- One of two hinged blades on a small quadcopter's rotor that turns clockwise, seen from above.
- Datum: the blade's pivot, x outward, z 0 on the rotor's top face. The rotor's axis is 4.8 mm inboard; the other blade's pivot is 9.6 mm away.
- Pivot: a boss 3.0 mm across and 0.6 high, then a screw shoulder of 2.4 mm. The screw's head is 3.8 mm across, from z 3.85 to 4.85. The blade must swing freely, with about 0.15 mm end play.
- Folded, both blades lie side by side, pointing the same way.
- Speed 8,200 rpm in hover, 12,300 at most; lift up to 0.38 N per blade.
- Tip no further than 52.2 mm from the pivot, where the next rotor begins. The arm rises to z -1.1 near there.
- Beginners will break them: 400,000 a year, plus spares.

At 12,300 rpm a blade of about 0.85 g, centred 27 mm from the rotor's axis, pulls with 38 N. Beside the eye the root is about 5.8 x 1.3 mm, so the pull alone gives some 6 MPa. Glass-filled nylon carries that easily and keeps the thin blade stiff.

The blade reaches 51.8 mm. Its pitch falls from 17° at 14 mm to 6° at the tip, because the outer part moves faster. The section is cambered with a round nose, 1.1 mm thick over most of its length. The trailing edge stays 0.3 mm thick so that the mould fills, and toward the tip it rises, away from the arm.

The eye is 5.7 mm across, which leaves 3.9 mm between the two eyes. It is 4.7 mm high, with a 2.6 mm bore, a socket over the boss and a recess for the head. The head's seat at 3.7 mm leaves the 0.15 mm.

The model, in CadQuery:

```python
"""Blade B. Turns clockwise."""

import math
import cadquery as cq

BLADE_EYE_D = 5.7
BLADE_EYE_HIGH = 4.7
BELL_BOSS_D, BELL_BOSS_HIGH = 3, 0.6                # tapped bosses on the bell, inside the blades' eyes
PIVOT_HEAD_D = 3.8
PIVOT_HEAD_HIGH = 1
PIVOT_D = 2.4
BLADE_TAIL = 0.3                                    # thickness of the trailing edge
AEROFOIL = [(0.015, 0.4), (0.06, 0.72), (0.15, 0.92), (0.3, 1), (0.55, 1), (0.8, 0.92), (0.93, 0.6), (1, 0)]
BLADE = [  # x from the pivot; leading edge y, z; trailing edge y, z; thickness; camber
    (1, 1.9, 3.2, -1.9, 1.4, 1.5, 0), (3.5, 2.5, 3.8, -2.6, 1, 1.3, 0.1), (6.5, 4, 4.3, -4.5, 0.6, 1.2, 0.3),
    (10, 5.5, 4.6, -6.3, 0.5, 1.1, 0.5), (14, 5.9, 4.6, -7.6, 0.5, 1.1, 0.6), (20, 5.7, 4.4, -8.5, 0.6, 1.1, 0.7),
    (27, 5.2, 3.9, -8.9, 0.7, 1.1, 0.7), (34, 4.5, 3.4, -8.5, 0.9, 1.1, 0.6), (41, 3.7, 3, -7.3, 1.2, 1.05, 0.45),
    (47, 2.8, 2.7, -5.4, 1.6, 1, 0.3), (51.8, 1.9, 2.5, -2.6, 2, 0.95, 0.1)]


def turned(profile):
    """A profile (r, z) revolved about an upright axis."""
    return cq.Workplane("XZ").polyline(profile).close().revolve(360, (0, 0, 0), (0, 1, 0))


def camber_line(row, along):
    """The point of a section's middle line that lies so far along the chord from the nose."""
    x, lead_y, lead_z, trail_y, trail_z, _, camber = row
    lead, trail = cq.Vector(x, lead_y, lead_z), cq.Vector(x, trail_y, trail_z)
    return lead + (trail - lead) * along + cq.Vector(1, 0, 0).cross(lead - trail).normalized() * (4 * camber * along * (1 - along))


def blade_section(row):
    """A cambered aerofoil with a round nose and a thin tail."""
    def skin(up):
        return [camber_line(row, along) + cq.Vector(0, 0, up * (share * row[5] + (along > 0.3) * (1 - share) * BLADE_TAIL) / 2) for along, share in AEROFOIL]
    back, face, spacing = skin(1), skin(-1), [math.sqrt(along) for along, _ in AEROFOIL]
    curve = cq.Edge.makeSpline([*back[::-1], camber_line(row, 0), *face], parameters=[*(1 - s for s in spacing[::-1]), 1, *(1 + s for s in spacing)])
    return cq.Wire.assembleEdges([curve, cq.Edge.makeLine(face[-1], back[-1])])


def make_blade_a():
    """Turns anticlockwise."""
    seat = BLADE_EYE_HIGH - PIVOT_HEAD_HIGH
    bore, recess, socket, deep = PIVOT_D / 2 + 0.1, PIVOT_HEAD_D / 2 + 0.1, BELL_BOSS_D / 2 + 0.2, BELL_BOSS_HIGH + 0.2
    eye = cq.Workplane("XY").circle(BLADE_EYE_D / 2).extrude(BLADE_EYE_HIGH)
    return (
        cq.Workplane(obj=cq.Solid.makeLoft([blade_section(row) for row in BLADE]))
        .union(eye)
        .cut(turned([(0, 0), (socket, 0), (socket, deep), (bore, deep), (bore, seat - 0.2), (bore + 0.2, seat), (recess, seat), (recess, BLADE_EYE_HIGH), (0, BLADE_EYE_HIGH)]))
    )


result = make_blade_a().mirror("XZ")
```
